- Function: protective contact of a four-blade locking plug. It mates first, and its shape stops wrong insertion.
- Datum: plug axis, z = 0 at the mating face and positive rearward, x outward, y across.
- Fixed by the receptacle: 1.78 mm thick, outer radius 13.5 mm, tip at z = -25; straight edge y = 2.6, neck edge y = -4.4. From z = -10.2 to -21.5 a tab reaches y = -6.9 and turns inward to x = 8.2. Hole 3.5 mm at y = -0.8, z = -21. The pattern is NEMA L14-30P; all these sizes but the thickness are still to be gauged against NEMA WD 6 before tooling.
- Holder: nylon, 3 mm thick from z = 0, with a slot of the full tabbed section; the blade comes from behind.
- Wire terminal: flat, outer face x = 18, ending at z = 26.5. No. 10-32 screw along x at y = 0.5, z = 20.5, on a 5.5 mm radius ball seat, tilting to 4°. Wire to 4.4 mm inside, at y = 5.15.
- Cover: polycarbonate, behind the terminal. Its roof at z = 26.55 stops the blade from sliding back, and a tapered pocket in the roof centres a tongue 1.5 mm long, from y = -5.5 to 1.5.
- Pull: 133 N. Current: faults only.
- Quantity: 200,000 a year.

The receptacle dictates the front, so the free choices lie in the tab's bend, the root and the terminal.

The blade is half-hard brass C260, blanked, formed and trimmed from strip. The tab is bent on a 1.5 mm inner radius, 0.84 of the thickness, which this brass takes. Behind the holder's face the strip is cut back to the neck edge, so the bend ends at a free edge.

That leaves a shoulder on the straight side only. It is 4 mm wide, and 3.5 mm inside its rounded corner, so 133 N on about 6.5 mm² presses the nylon with 20 MPa. A short length of tab at the root fills the slot and steadies the blade against turning.

The rear steps out to a plate 14.6 mm wide. It has a 5.8 mm hole with a coined ball seat, so that the screw can tilt, and shallow grooves across the wire to hold its strands.

The part in FreeCAD (millimetres):

```python
"""Ground blade."""

import FreeCAD as App
import Part
from FreeCAD import Vector
from math import atan2, sin, sqrt, tan

PLAY = 0.2
REACH = 80  # length of a through cut
BLADE_R, BLADE_T, BLADE_HOLE = 13.5, 1.78, 3.5
HOOK_Z, TIP_R, TIP_BEVEL, CORNER_R = -10.2, 1, (0.45, 1.2), 0.5
GROUND = (25, -6.9, -4.4, 2.6, (-0.8, -21))
TAB_X, TAB_END, TAB_BEND, GROUND_CORNER = 8.2, -21.5, 1.5, 1.5
BARB, SHOULDER_W, BLEND_Z, JOG_Z, JOG_R = 0.1, 13.4, (3.5, 7), (8.7, 12.8), 3.5
PLATE_X, PLATE_W, PLATE_END, TONGUE_Y, TONGUE_H = 18, 14.6, 26.5, (-5.5, 1.5), 1.5
TERMINAL_Y, TERMINAL_Z, PLATE_HOLE, SEAT_DEPTH = 0.5, 20.5, 5.8, 0.3
SERRATIONS, SERRATION_PITCH, SERRATION_DEPTH, SERRATION_Y = 4, 2.5, 0.25, 4
BALL_R = 5.5
FACE_T = 3
BALL_Z = sqrt(BALL_R**2 - PLATE_HOLE**2 / 4) - SEAT_DEPTH  # the centre that a terminal screw rocks about, outside its plate


def rounded(points):
    """A polygon with rounded corners, from (x, y, corner radius)."""
    corners = [Vector(x, y, 0) for x, y, _ in points]
    bends = []
    for i, corner in enumerate(corners):
        r = points[i][2]
        back = (corners[i - 1] - corner).normalize()
        ahead = (corners[(i + 1) % len(corners)] - corner).normalize()
        half = back.getAngle(ahead) / 2
        middle = (back + ahead).normalize() * (r / sin(half) - r)
        bends.append((corner + back * (r / tan(half)), corner + middle, corner + ahead * (r / tan(half))))
    edges = []
    for i, (start, middle, end) in enumerate(bends):
        edges.append(Part.LineSegment(bends[i - 1][2], start).toShape())
        if points[i][2]:
            edges.append(Part.Arc(start, middle, end).toShape())
    return Part.Face(Part.Wire(edges))


def diamond(centre, width, height):
    """An upright diamond across y, from half its width and height."""
    corners = [(-width, 0), (0, -height), (width, 0), (0, height), (-width, 0)]
    return Part.Face(Part.makePolygon([centre + Vector(x, 0, z) for x, z in corners]))


def arc_section(half, z):
    """A blade's curved section, between two lines across it."""
    inner_r = BLADE_R - BLADE_T
    outer_x, inner_x = sqrt(BLADE_R**2 - half**2), sqrt(inner_r**2 - half**2)
    a, b = Vector(inner_x, -half, z), Vector(outer_x, -half, z)
    c, d = Vector(outer_x, half, z), Vector(inner_x, half, z)
    return Part.Wire([
        Part.LineSegment(a, b).toShape(),
        Part.Arc(b, Vector(BLADE_R, 0, z), c).toShape(),
        Part.LineSegment(c, d).toShape(),
        Part.Arc(d, Vector(inner_r, 0, z), a).toShape(),
    ])


def ground_front(half, tip):
    """The front of the ground blade, with the tab bent inward."""
    low, inner, outer = GROUND[1], TAB_BEND, TAB_BEND + BLADE_T
    y = low + outer
    x = sqrt((BLADE_R - outer)**2 - y**2)
    centre = Vector(x, y, tip)
    down, out = Vector(0, -1, 0), Vector(x, y, 0).normalize()
    middle = (down + out).normalize()
    rise = Vector(0, 0, FACE_T - tip)

    # the curved wall gives way to the tab where the bend begins
    wall = Part.Face(arc_section(half, tip)).extrude(Vector(0, 0, BLEND_Z[0] - tip))
    far = out * (2 * BLADE_R)
    base = Vector(0, 0, tip)
    beyond = Part.Face(Part.makePolygon([base, base + Vector(0, far.y, 0), base + far, base]))
    wall = wall.cut(beyond.extrude(rise))

    end_low, end_high = Vector(TAB_X, low, tip), Vector(TAB_X, low + BLADE_T, tip)
    tab = Part.Wire([
        Part.LineSegment(end_low, centre + down * outer).toShape(),
        Part.Arc(centre + down * outer, centre + middle * outer, centre + out * outer).toShape(),
        Part.LineSegment(centre + out * outer, centre + out * inner).toShape(),
        Part.Arc(centre + out * inner, centre + middle * inner, centre + down * inner).toShape(),
        Part.LineSegment(centre + down * inner, end_high).toShape(),
        Part.LineSegment(end_high, end_low).toShape(),
    ])
    return wall, Part.Face(tab).extrude(rise)


def blade_outline():
    """A blade seen from outside, as (across, along, corner radius). Its root is barbed, and its tongue enters the cover."""
    length, hook, neck, straight, _ = GROUND
    wide, plate, end, r = SHOULDER_W / 2, PLATE_W / 2, PLATE_END + TONGUE_H, CORNER_R
    past = hook - 1
    return [
        (straight, -length, TIP_R), (straight, FACE_T / 4, 0), (straight + BARB, FACE_T / 2, 0), (straight + BARB, FACE_T, 0),
        (wide, FACE_T, r), (wide, BLEND_Z[1], r), (plate, JOG_Z[1], r), (plate, PLATE_END, r), (TONGUE_Y[1], PLATE_END, 0), (TONGUE_Y[1], end, r),
        (TONGUE_Y[0], end, r), (TONGUE_Y[0], PLATE_END, 0), (-plate, PLATE_END, r), (-plate, JOG_Z[1], r),
        (neck, BLEND_Z[1], r), (neck, FACE_T, r), (past, FACE_T, 0), (past, 0, 0), (neck, 0, r), (neck, HOOK_Z, r),
        (past, HOOK_Z, 0), (past, TAB_END, 0), (neck, TAB_END, r), (neck + GROUND_CORNER, -length, TIP_R),
    ]


def jog_section(end):
    """The side view of the flat rear end, which steps outward to the terminal plate."""
    x0, x1 = BLADE_R - BLADE_T, PLATE_X - BLADE_T
    tight, wide = JOG_R - BLADE_T / 2, JOG_R + BLADE_T / 2
    shift = BLADE_T / 2 * tan(atan2(x1 - x0, JOG_Z[1] - JOG_Z[0]) / 2)  # keeps the slope as thick as the rest
    return rounded([
        (x0, BLEND_Z[1], 0), (x0, JOG_Z[0] + shift, wide), (x1, JOG_Z[1] + shift, tight), (x1, end, 0),
        (PLATE_X, end, 0), (PLATE_X, JOG_Z[1] - shift, wide), (BLADE_R, JOG_Z[0] - shift, tight), (BLADE_R, BLEND_Z[1], 0),
    ]).rotated(Vector(0, 0, 0), Vector(1, 0, 0), 90)


def coinings():
    """What the die sinks into a blade: the lead-in on both faces of the tip, the screw's round seat, and serrations under the wire."""
    # the lead-in's profile is drawn on the far side of the axis, so that its seam misses the blade
    lead_in = [
        diamond(Vector(x, 0, -GROUND[0]), *TIP_BEVEL).revolve(Vector(0, 0, 0), Vector(0, 0, 1), 360)
        for x in (-BLADE_R, BLADE_T - BLADE_R)
    ]

    seat = Part.makeSphere(BALL_R, Vector(PLATE_X + BALL_Z, TERMINAL_Y, TERMINAL_Z))

    serrations = []
    for i in range(SERRATIONS):
        z = TERMINAL_Z + (i - (SERRATIONS - 1) / 2) * SERRATION_PITCH
        groove = diamond(Vector(PLATE_X - BLADE_T, SERRATION_Y, z), SERRATION_DEPTH, 2 * SERRATION_DEPTH)
        serrations.append(groove.extrude(Vector(0, PLATE_W / 2 + PLAY - SERRATION_Y, 0)))
    return lead_in + [seat] + serrations


def formed_strip():
    """The strip of a blade, curved in front, flat behind and coined, before it is trimmed."""
    half, tip = PLATE_W / 2 + 0.5, -GROUND[0]
    wall, tab = ground_front(half, tip)
    x0, x1, z = BLADE_R - BLADE_T, BLADE_R, BLEND_Z[1]
    flat = Part.makePolygon([
        Vector(x0, -half, z), Vector(x1, -half, z), Vector(x1, half, z), Vector(x0, half, z), Vector(x0, -half, z),
    ])
    blend = Part.makeLoft([arc_section(half, BLEND_Z[0]), flat], True, True)
    rear = jog_section(PLATE_END + TONGUE_H).translated(Vector(0, -half, 0)).extrude(Vector(0, 2 * half, 0))
    strip = wall.multiFuse([tab, blend, rear])
    for mark in coinings():
        strip = strip.cut(mark)
    return strip


# the outline's across and along become y and z
view = rounded(blade_outline()).rotated(Vector(0, 0, 0), Vector(1, 1, 1), 120).extrude(Vector(REACH, 0, 0))
blade = formed_strip().common(view)
for (y, z), diameter in ((GROUND[4], BLADE_HOLE), ((TERMINAL_Y, TERMINAL_Z), PLATE_HOLE)):
    blade = blade.cut(Part.makeCylinder(diameter / 2, REACH, Vector(0, y, z), Vector(1, 0, 0)))

result = blade.removeSplitter()
Part.show(result)
```
